A belt pulley drives a gearbox pinion through this part, which also runs in the gearbox's oil seal.

Datum: the outer face of the pinion's last bearing (bore 25 mm); lengths run outward.
- The shaft has splines to ISO 14, 6 × 21 × 25, from 2 to 44.5 mm, then an M16 thread. Its nut presses a Ø30 washer down at 47 mm and must clamp the bearing through this part.
- A 25 × 1.5 mm O-ring lies on the shaft beside the bearing and must keep oil out of the splines.
- The seal's lip, for a 35 mm shaft, runs between 7.5 and 15.5 mm. The gearbox ends at 15.5 mm.
- The pulley seats at 62 mm, with a recess Ø100 × 3 mm and four Ø9 holes on an 80 mm circle.
- Load: 36 N m at 1,580 rpm, with peaks of 40, and 800 N of belt pull.

Quantity: 1,000 a year.

Everything here is round but the splines, so I turn it from C45 bar and broach it. C45 can be induction-hardened, which the Ø35 track needs under a seal lip that rubs at 1,580 rpm. The track is ground, and it runs from 2 to 24 mm so that the lip never nears an edge.

Beyond the gearbox the neck widens to Ø48 and ends in a flange, Ø100 and 10 mm thick. The flange's rim is ground to centre the pulley, and four M8 threads take the pulley's bolts.

The splines carry 36/0.0115 = 3.1 kN. Over six flanks, 42 mm long and some 1.2 mm high between their rounded corners, that is 10 N/mm², so the core needs no hardening. A Ø34 recess from the front leads down to 47 mm, where the washer seats. At the other end a Ø27.4 × 2.5 mm counterbore squeezes the O-ring onto the shaft by 0.3 mm.

CAD program (build123d, mm):

```python
"""Splined flange."""

from build123d import *

TAIL_AT = 142.5
NUT_AT = 189.5
PULLEY_AT = 204.5
QUENCH_R = 0.5  # the least inside corner of a piece that is hardened
SEAL_D = 35
CORD_ROOM = 1.2
CORD_ROOM_L = 2.5
SPLINES = 6
SPLINE_ROOT = 21
SPLINE_D = 25
SPLINE_W = 5
FLANGE_D, FLANGE_T, PULLEY_PCD, PULLEY_TURN = 100, 10, 80, 24
CUT = Mode.SUBTRACT


def outline(*corners, on=Plane.XZ):
    """A closed sketch through corners (u, v) or (u, v, radius)."""
    points = [c[:2] for c in corners]
    area = sum(a[0] * b[1] - a[1] * b[0] for a, b in zip(points, points[1:] + points[:1]))
    with BuildSketch(on) as sketch:
        Polygon(*(points if area > 0 else points[::-1]), align=None)
        for u, v, *radius in corners:
            if radius:
                fillet(sketch.vertices().sort_by_distance((u, v, 0))[0], radius[0])
    return sketch.sketch


def level(z):
    return Plane.XY.offset(z)


def circle_of(pcd, count, start=0):
    return [Rot(0, 0, start + 360 * k / count) * Pos(pcd / 2, 0) for k in range(count)]


def spline_section(z, play=0):
    with BuildSketch(level(z)) as sketch:
        with PolarLocations(0, SPLINES // 2):
            Rectangle(SPLINE_D + 2, SPLINE_W - play)
        Circle(SPLINE_D / 2 - play, mode=Mode.INTERSECT)
        Circle((SPLINE_ROOT - play) / 2)
        fillet(sketch.edges().filter_by(GeomType.LINE).vertices(), QUENCH_R)
    return sketch.sketch


face, seat, r = PULLEY_AT - TAIL_AT, NUT_AT - TAIL_AT, FLANGE_D / 2 - 0.03
room = SPLINE_D / 2 + CORD_ROOM
with BuildPart() as part:
    revolve(outline((0, CORD_ROOM_L), (room, CORD_ROOM_L, 0.6), (room, 0.5), (room + 0.3, 0), (SEAL_D / 2 - 1, 0), (SEAL_D / 2, 2), (SEAL_D / 2, 24), (24, 34),
                    (24, face - FLANGE_T, 3), (r, face - FLANGE_T), (r, face - 1), (r - 1, face), (17, face), (17, seat, 1), (0, seat)), Axis.Z)
    extrude(spline_section(0), seat, mode=CUT)
    with Locations(*circle_of(PULLEY_PCD, 4, PULLEY_TURN)):
        Hole(8 / 2)  # M8

result = part.part
```
